This part closes the bottom of a welded machine cabinet and is the floor of its knee recess, where a seated operator rests both feet.

Datum: middle of the cabinet's front face, x right, y rearward.
- The folded outer skins leave x ±698.8 and y 1.2 to 1098.8 free, with 1.3 mm inside radii at the corners.
- Supporting tubes lie in one plane: sides from x ±661 outward; across at y 1 to 39, 261 to 299 and 1061 to 1099.
- The recess's walls are welded on top: sides at x -545 and 496, back at y = 550.
- Posts stand above the side tubes; two others, at (516, 200) and (516, 1000), hang from a tube above, and their lower ends are welded to the sheet where no tube lies under it.
- M16 foot stems pass at (±679, 35) and (±679, 1076).
- Five M4 earth studs: (600, 800), (600, 850), (600, 900), (-600, 850), (-600, 900).
- A resting foot presses with 150 N.

One per machine, 100 a year.

Four posts only press the sheet on to the tubes, and two hang from a tube above, so it has to close the cabinet, keep those two posts' lower ends in place and bear the operator's feet. One flat sheet of DC01, 1.21 mm thick, is laser cut and welded to the frame.

The recess's back wall stiffens the sheet at y = 550, so the longest stretch under a foot is 251 mm, from the middle tube to that wall. Taken as held at both edges and as wide as it is long, it sees 150 × 251/8 = 4700 N mm, or about 77 MPa.

The sheet fills the space between the skins, 1397.6 x 1097.6 mm, with 2.5 mm chamfers that clear the skins' inside radii. The foot stems get 18 mm holes, 1 mm of play all round. The 4 mm holes take press-in studs, one for each earth wire, so removing one cover never loosens another's earth.

CAD program (build123d, mm):

```python
"""Floor pan."""

from functools import cache
from build123d import *

SKIN = 1.21
STUD_HOLE = 4
WIDTH = 1400
DEPTH = 1100
INSIDE = WIDTH / 2 - SKIN
FOOT_X = 679
FOOT_Y = (35, 1076)
STEM_HOLE = 18
FLOOR_EARTHS = {"feed": (600, 800), "right door": (600, 850), "rear panel": (600, 900), "left door": (-600, 900), "Left hood panel": (-600, 850)}
X, Y, Z = Vector(1, 0, 0), Vector(0, 1, 0), Vector(0, 0, 1)
CUT = Mode.SUBTRACT
ON_FLOOR = (Align.CENTER, Align.CENTER, Align.MIN)
PLAN = Plane.XY


def outline(points):
    """A polygon; a third number rounds that corner."""
    if sum(a[0] * b[1] - b[0] * a[1] for a, b in zip(points, points[1:] + points[:1])) < 0:
        points = points[::-1]
    with BuildSketch() as sketch:
        Polygon(*[p[:2] for p in points], align=None)
        for p in points:
            if len(p) > 2:
                fillet(sketch.vertices().sort_by_distance((p[0], p[1], 0))[0], p[2])
    return sketch.sketch


def octagon(x0, x1, y0, y1, c):
    return outline([(x0 + c, y0), (x1 - c, y0), (x1, y0 + c), (x1, y1 - c), (x1 - c, y1), (x0 + c, y1), (x0, y1 - c), (x0, y0 + c)])


def prism(sketch, plane, start, end, mode=Mode.ADD, taper=0):
    extrude(plane.offset(start) * sketch, amount=end - start, dir=plane.z_dir, taper=taper, mode=mode)


def at(origin, z=Z, x=None):
    z = Vector(z)
    return Location(Plane(origin, x if x is not None else Y if abs(z.X) > 0.9 else X - z * (z.X / z.dot(z)), z))


def pins(d, starts, way, length, mode=Mode.ADD):
    with Locations(*[at(p, way) for p in starts]):
        Cylinder(d / 2, length, align=ON_FLOOR, mode=mode)


def holes(d, mouths, way, depth):
    pins(d, mouths, way, depth, CUT)


def through(d, spots, top, depth=None):
    """Holes down from the height top."""
    holes(d, [(x, y, top) for x, y in spots], -Z, depth or top)


@cache
def make_floor_pan():
    with BuildPart() as floor:
        prism(octagon(-INSIDE, INSIDE, SKIN, DEPTH - SKIN, 2.5), PLAN, 0, SKIN)
        through(STUD_HOLE, FLOOR_EARTHS.values(), SKIN)
        through(STEM_HOLE, [(s * FOOT_X, y) for s in (-1, 1) for y in FOOT_Y], SKIN)
    return floor.part


result = make_floor_pan()
```
